Background: a carriage lifts a survey prism 50 mm out of a tower and lowers it again. Datum: the prism rod's axis (x = y = 0) at the carriage's top (z = 0).

- Guide block: mounting face at x = −16.2, four M3 threads 3.5 mm deep, 20 mm apart in y and 15 in z, centred at y = 0, z = −22. Screws go in from +x.
- Rod: M8 stud, 11 mm long, with a 12 mm shoulder.
- Lead nut: axis at x = 0, y = 28. Its 10.2 mm barrel hangs 10 mm below a 22 mm flange, held by two M3 screws 16 mm apart.
- Two fixed stops, with faces 94 mm apart, meet it near y = 0. They reach to x = −9.7.
- Two inductive switches at y = 28 need metal at x = −16.2 at the ends of travel.
- Force: 80 N at stall.
- 12 a year; low moving mass.

Guide, rod, lead nut and stops meet in this piece, and the prism's position depends on how squarely they do. One block of 6061-T6, milled in three set-ups, avoids any joint between them.

With stops 94 mm apart and 50 mm of travel, the carriage must be 44 mm high. Only a 7 mm wall keeps that full height. It bolts to the guide block and gives the lower stop something to land on. M3 × 10 screws then reach 3 mm into the block.

The head round the rod is 21 mm high, enough for 13 mm of M8 thread and its drill point. Counterbores of 6 mm let the upper guide screws pass through the head.

An arm 14 mm thick reaches out to y = 41 and carries the lead nut in a 10.5 mm bore. Its rear face is flush with the guide face, so it also serves both switches. At stall the arm's root sees only 80 × 13 = 1,040 N mm. Apart from the wall, all metal below arm and head is milled away to save mass.

The part in CadQuery (millimetres):

```python
"""Lift carriage. Origin where the prism rod stands on it."""

import math
import cadquery as cq

THIN = 1.21
THICK = 2.28
POINT = 140  # drill point
PITCH = {3: 0.5, 4: 0.7, 5: 0.8, 6: 1, 8: 1.25, 20: 1, 22: 1}
CORE = {3: 2.5, 4: 3.3, 5: 4.2, 6: 5, 8: 6.8}
CLEAR = {3: 3.4, 4: 4.5, 5: 5.5, 6: 6.6, 8: 9}
PROFILE = 30  # 30 x 30 profile of the light series, with slot 8 and a core for M8
TOWER = 130
INSIDE = TOWER / 2 - THIN
MAST_X = THICK - INSIDE + PROFILE / 2
WEB_X = MAST_X + PROFILE / 2
GUIDE_HEIGHT = 13
GUIDE_HOLES = (20, 15)
CARRIAGE_X, CARRIAGE_Y, CARRIAGE_HEIGHT = (WEB_X + THICK + GUIDE_HEIGHT, 13), (-15, 41), 44
ARM_Y, ARM_HEIGHT, CARRIAGE_HEAD, CARRIAGE_WALL, CARRIAGE_COUNTERBORE = 15, 14, 21, 7, 6  # the carriage's arm carries the lead nut
CARRIAGE_HOLES = [(sy * GUIDE_HOLES[0] / 2, -CARRIAGE_HEIGHT / 2 + sz * GUIDE_HOLES[1] / 2) for sy in (-1, 1) for sz in (-1, 1)]
LEAD_Y = 28
NUT_BORE = 10.5
NUT_CIRCLE = 16
NUT_THREAD = 6
ROD_FOOT = 11


def circle_of(diameter, count, start=0):
    """Evenly spaced places on a pitch circle."""
    return [(diameter / 2 * math.cos(a), diameter / 2 * math.sin(a)) for a in (math.radians(start + 360 * n / count) for n in range(count))]


def drilled_depth(size, depth):
    """A blind thread is drilled three pitches deeper than it is tapped."""
    return depth + 3 * PITCH[size]


def point_of(d):
    return d / 2 / math.tan(math.radians(POINT / 2))


def tapped(size, depth):
    """A blind metric thread down from the origin, with its drilled end."""
    deep = drilled_depth(size, depth)
    return (
        cq.Workplane("XZ")
        .polyline([(0, 0), (size / 2, 0), (size / 2, -depth), (CORE[size] / 2, -depth), (CORE[size] / 2, -deep), (0, -deep - point_of(CORE[size]))])
        .close()
        .revolve(360, (0, 0), (0, 1))
    )


NUT_SCREWS = [(x, LEAD_Y + y) for x, y in circle_of(NUT_CIRCLE, 2, 90)]

(x0, x1), (y0, y1) = CARRIAGE_X, CARRIAGE_Y
below_arm = cq.Workplane(origin=(0, ARM_Y, -ARM_HEIGHT - CARRIAGE_HEIGHT)).box(
    2 * (x1 - x0), y1, CARRIAGE_HEIGHT, centered=(True, False, False)
)
below_head = cq.Workplane(origin=(x0 + CARRIAGE_WALL, 0, -CARRIAGE_HEAD - CARRIAGE_HEIGHT)).box(
    x1 - x0, 2 * y1, CARRIAGE_HEIGHT, centered=(False, True, False)
)
carriage = (
    cq.Workplane(origin=(x0, y0, -CARRIAGE_HEIGHT))
    .box(x1 - x0, y1 - y0, CARRIAGE_HEIGHT, centered=False)
    .edges("|Z")
    .fillet(1)
    .cut(below_arm)
    .cut(below_head)
    .cut(tapped(8, ROD_FOOT + 2))
    .copyWorkplane(cq.Workplane("XY"))
    .pushPoints([(0, LEAD_Y)])
    .hole(NUT_BORE)
)
for x, y in NUT_SCREWS:
    carriage = carriage.cut(tapped(3, NUT_THREAD).translate((x, y, 0)))
carriage = (
    carriage.copyWorkplane(cq.Workplane("YZ", origin=(x1, 0, 0)))
    .pushPoints(CARRIAGE_HOLES)
    .cboreHole(CLEAR[3], CARRIAGE_COUNTERBORE, x1 - x0 - CARRIAGE_WALL)
)

result = carriage
```
